Two eccentrics, one on each side of a gearbox, must turn together by 90° to bring a worm in or out of mesh. Design the lever that joins them and gives the hand something to hold, with no more than 100 N. It works in damp plant rooms, often with gloves on. We need 2,000 a year.

Take the eccentrics' common axis and the gearbox's middle as datum. Each eccentric has a radial hole of 6.4 mm, 47 mm from the middle. In mesh, both holes point toward the user, 40° below horizontal. The eccentrics are 24 and 28 mm in diameter, and the holes' floors lie 3 and 6 mm from the axis. Set screws will grip what goes in.

From mesh the lever swings upward. Between the eccentrics the gearbox is 80 mm wide; it reaches 23 mm toward the user, 29 mm above the axis and 27 mm below. Near its top front corners two screw heads rise to 35 mm above the axis. An 18 mm knob stands over the axis, 32 mm left of the middle, and rises to 54 mm when pulled. From 73 mm up, an actuator reaches 35 mm toward the user. A handwheel's hub starts 122 mm from the middle on the user's left, the side of the 28 mm eccentric.

A single bent rod can be both arms and handle, so nothing needs welding. It is 6.35 mm in diameter, a sliding fit in the 6.4 mm holes, and of 304 stainless, which needs no paint where hands would wear it off.

The two legs are parallel and 94 mm apart, so both enter their holes in one push. They stop 0.2 mm short of the floors, 8.8 and 7.8 mm deep. Outside the holes they stay straight for another 14 mm or so, which keeps the bends away from the fit. The legs pass the gearbox's sides with 3.8 mm to spare.

The bar lies 69 mm from the axis, so 100 N gives 6.9 Nm. It keeps at least 29 mm from all that it passes, and a finger in a work glove is about 25 mm thick. For this the kinks turn down, and the bar lies 40 mm beyond them. With the kinks turned up and only 23 mm, the bar would stand 18 mm in front of the gearbox in mesh, which is tight for gloved fingers. On its way up it would clear the top corner by about 12 mm and the screw heads by under 8 mm, so fingers closed round it would be crushed there.

Each leg has a 22° kink. All four bends have a 10 mm radius, so one tool makes them.

The model, in OpenSCAD:

```openscad
// Clutch lever.

$fn = 96;
eps = 0.01;

LEVER_X = 47;
LEVER_D = 6.35;
LEVER_BEND_R = 10;
LEVER_DROP = 40;
// turns down, so that fingers round the bar clear the screw heads
LEVER_KINK = 22;
LEVER_LEG = 30;
LEVER_REACH = 40;
// the floor of each leg's hole, from the axis
LEVER_END_FRONT = 3;
LEVER_END_REAR = 6;

// what the kink's bend takes off the straights beside it
KINK_TRIM = LEVER_BEND_R * tan(LEVER_KINK / 2);

// A straight along -y, between two distances from the origin.
module rod(from, to) {
    translate([0, -from, 0])
        rotate([90, 0, 0])
            cylinder(d = LEVER_D, h = to - from);
}

module bend(angle) {
    rotate_extrude(angle = angle)
        translate([LEVER_BEND_R, 0])
            circle(d = LEVER_D);
}

// From an eccentric round to the middle of the bar.
module half_lever(end) {
    translate([LEVER_X, 0, 0])
        rotate([LEVER_DROP, 0, 0]) {
            // leg
            rod(end + 0.2, LEVER_LEG - KINK_TRIM + eps);

            translate([0, KINK_TRIM - LEVER_LEG, -LEVER_BEND_R])
                rotate([0, -90, 180])
                    bend(LEVER_KINK);

            // reach
            translate([0, -LEVER_LEG, 0])
                rotate([LEVER_KINK, 0, 0]) {
                    rod(KINK_TRIM - eps, LEVER_REACH - LEVER_BEND_R + eps);

                    translate([-LEVER_BEND_R, LEVER_BEND_R - LEVER_REACH, 0])
                        rotate([0, 0, -90])
                            bend(90);

                    // bar
                    translate([0, -LEVER_REACH, 0])
                        rotate([0, 0, -90])
                            rod(LEVER_BEND_R - eps, LEVER_X + eps);
                }
        }
}

module lever() {
    union() {
        half_lever(LEVER_END_FRONT);
        mirror([1, 0, 0])
            half_lever(LEVER_END_REAR);
    }
}

lever();
```
